We need 600 a year of the piece that clamps a hub motor's fixed axle up into its carrier, two per robot. The axle is 16 mm in diameter with two flats 14 mm apart, and lies in a slot of the carrier.

Take the axle's lower flat as datum. The carrier's face beside the slot stands 0.3 mm above it and has four M5 threads, at ±10 mm along the axle and ±15 mm across. The carrier is 36 mm long along the axle. Its recess is 54 mm wide, but the piece must also drop through an opening 48 mm wide. There are 21 mm free below the flat for the piece and its screw heads.

The motor reacts with up to 10 N m about the axle. The wheel runs 48 mm outboard of the clamp's middle and may carry 490 N. Indoor use.

The cap must press on the flat and never on the carrier. With the carrier's face 0.3 mm back, a plain flat block does that, and the screws' whole pull goes into the axle.

The flat is 7.75 mm wide, so 10 N m presses with about 1,290 N at its edge. The overhung wheel adds 490 x (48 - 12) / 24 = 735 N near one end. The screws must pull harder than that sum, say 6,000 N in all. Across the 30 mm between their rows this gives 45,000 N mm. A section 36 mm wide and 8 mm thick has 384 mm³, so the stress is about 117 MPa, under half the yield of 6061-T6. Full torque on the screws would bend the cap, so it is limited to 0.2 x 1,500 N x 5 mm, or 1.5 N m each, on top of the drag of any locking patch.

The block is 36 x 44 mm: as long as the carrier, and 2 mm clear of the opening on each side. Corners have a 5 mm radius, and four 5.5 mm holes take the screws. It is milled from bar in two set-ups and tumbled to take off the burrs.

CAD program (CadQuery, mm):

```python
"""Axle cap, drawn upside down: z = 0 is the face that presses on the axle's lower flat, +z points down from it, and x runs along the axle."""

import cadquery as cq

SIDES = (1, -1)  # the signs of places on either side of the middle


def grid(width, length, centre=(0, 0)):
    return [(centre[0] + a * width / 2, centre[1] + b * length / 2) for b in SIDES for a in SIDES]


CLEARANCE = {3: 3.4, 4: 4.5, 5: 5.5, 6: 6.6, 8: 9}
CARRIER_ROUND = 5
AXLE_CAP = (36, 44, 8)
AXLE_CAP_SCREWS = grid(20, 30)


cap = (
    cq.Workplane("XY")
    .box(*AXLE_CAP, centered=(True, True, False))
    .edges("|Z")
    .fillet(CARRIER_ROUND)
    .faces(">Z")
    .workplane(origin=(0, 0, AXLE_CAP[2]))
    .pushPoints(AXLE_CAP_SCREWS)
    .hole(CLEARANCE[5])
)

result = cap
```
